Design the floor under the low-voltage board of a substation kiosk, above a damp cable trench. Measure in mm from the kiosk's end and from its centreline.

Room: the feet of the door sills end 50 from the end and stand 1000 to each side; the sills' tops reach 60 further in, about 90 above the floor. The next floor starts at 995.

Two bearers cross below at 269 and 931. Each has M8 threads for the floor at ±900 and M10 threads for the board's feet at ±580. The board's rails stand right above them.

Other neighbours:
- a gland plate, 180 x 500, its length across the kiosk, centred at 400 and +535; four M63 glands at a pitch of 100 hang below it; its M6 screws stand 150 x 470 apart
- an earth pad, 70 along the kiosk and 80 across, rising through at 856 and -580
- an earth cable running lengthwise, to be tied down at 700 and +480

Yearly need: 120.

One flat sheet is enough, because the board's weight only squeezes it against the bearers. I use 3.04 mm galvanised DX51D, laser cut: the zinc withstands trench damp without painting.

The sheet is 942 x 1998 mm. It leaves 1 mm to the sills' feet and 2 mm to the next floor. It must be laid from above before the sills are set, because their tops then overhang its edges by 59 mm.

The gland window is 120 x 440. The plate overlaps it by 30 mm all round, and the gland nuts hang free. The four M6 holes are tapped in the sheet, three turns each, so the plate comes off from above.

Holes of 9 and 11 mm pass the M8 floor screws and the M10 screws of the board. A window of 86 x 96 leaves 8 mm round the earth pad. Two 6 mm holes, 20 apart, take the cable tie. Two rows of 14 slots, 90 x 10, lie between the board and the end.

CAD program (CadQuery, mm):

```python
"""LV floor. x and y run from the kiosk's middle, so its end is at x = -1900; z = 0 is the sheet's underside."""

import cadquery as cq

FRAME_T = 3.04
LARGE_TUBE = 38.1
CLEAR = {4: 4.5, 5: 5.5, 6: 6.6, 8: 9, 10: 11, 12: 13.5, 16: 17.5}  # clearance hole for each thread
BOTH = (-1, 1)
LENGTH = 3800
SET_BACK = 10
WALL_X = LENGTH / 2 - SET_BACK
CORNER_POST_W = 80
MID_POST_W = 170
LV_LEAF_W = 800
WIDE_LEAF_W = 960
LV_POST_X = -WALL_X + CORNER_POST_W + LV_LEAF_W + MID_POST_W / 2
MV_POST_X = WALL_X - CORNER_POST_W - WIDE_LEAF_W - MID_POST_W / 2
ROOM_X = (LV_POST_X + MV_POST_X) / 2  # middle of the transformer room
EARTH_PAD = (80, 70)
PAD_WINDOW = (EARTH_PAD[1] + 16, EARTH_PAD[0] + 16)  # the earth pad rises through it
BOARD_X, BOARD_D, BOARD_BOLT_Y = -1650, 700, 580  # front, depth and feet of the LV board
BOARD_CROSS_X = [BOARD_X + LARGE_TUBE / 2, BOARD_X + BOARD_D - LARGE_TUBE / 2]
EARTH_EAR_AT = (75, BOARD_BOLT_Y)
BASE_EARTH_AT = (BOARD_CROSS_X[1] - EARTH_EAR_AT[0], -EARTH_EAR_AT[1])
FLOOR_SCREW_Y = 900
FLOOR_X, FLOOR_Y, TX_FLOOR_L, FLOOR_GAP = 1849, 999, 1650, 2
FLOOR_SLOT = (90, 10)
FLOOR_SLOT_PITCH = 125
END_SLOT_X = (1690, 1770)
GLAND_SCREWS = (150, 470)
GLAND_WINDOWS = {"LV": (120, 440)}
LV_GLAND_AT = (-1500, 535)
TIE_HOLE_D = 6
TIE_BRIDGE = 20
FLOOR_TIE_AT = (-1200, 480)


def about(size, middle=0):
    """The two ends of a size that lies about a middle."""
    return middle - size / 2, middle + size / 2


def row(count, pitch, middle=0):
    return [middle + (k - (count - 1) / 2) * pitch for k in range(count)]


def grid(firsts, seconds):
    return [(a, b) for a in firsts for b in seconds]


def mirrored(*values):
    return sorted(side * value for value in values for side in BOTH)


def window(size, at, radius):
    """A block with rounded corners, to cut a window through the floor."""
    return (
        cq.Workplane("XY")
        .box(*size, FRAME_T, centered=(True, True, False))
        .edges("|Z")
        .fillet(radius)
        .translate((*at, 0))
    )


x_min, x_max = -FLOOR_X, ROOM_X - TX_FLOOR_L / 2 - FLOOR_GAP

result = (
    cq.Workplane("XY")
    .moveTo((x_min + x_max) / 2, 0)
    .rect(x_max - x_min, 2 * FLOOR_Y)
    .extrude(FRAME_T)
    .pushPoints(grid([-x for x in END_SLOT_X], row(14, FLOOR_SLOT_PITCH)))
    .rect(FLOOR_SLOT[1], FLOOR_SLOT[0])
    .cutBlind(FRAME_T)
    .cut(window(GLAND_WINDOWS["LV"], LV_GLAND_AT, 10))
    .pushPoints(grid(about(GLAND_SCREWS[0], LV_GLAND_AT[0]), about(GLAND_SCREWS[1], LV_GLAND_AT[1])))
    .circle(6 / 2)  # M6
    .cutBlind(FRAME_T)
    .pushPoints(grid(BOARD_CROSS_X, mirrored(FLOOR_SCREW_Y)))
    .circle(CLEAR[8] / 2)
    .cutBlind(FRAME_T)
    .pushPoints(grid(BOARD_CROSS_X, mirrored(BOARD_BOLT_Y)))
    .circle(CLEAR[10] / 2)
    .cutBlind(FRAME_T)
    .pushPoints(grid([FLOOR_TIE_AT[0]], about(TIE_BRIDGE, FLOOR_TIE_AT[1])))
    .circle(TIE_HOLE_D / 2)
    .cutBlind(FRAME_T)
    .cut(window(PAD_WINDOW, BASE_EARTH_AT, 8))
)
```
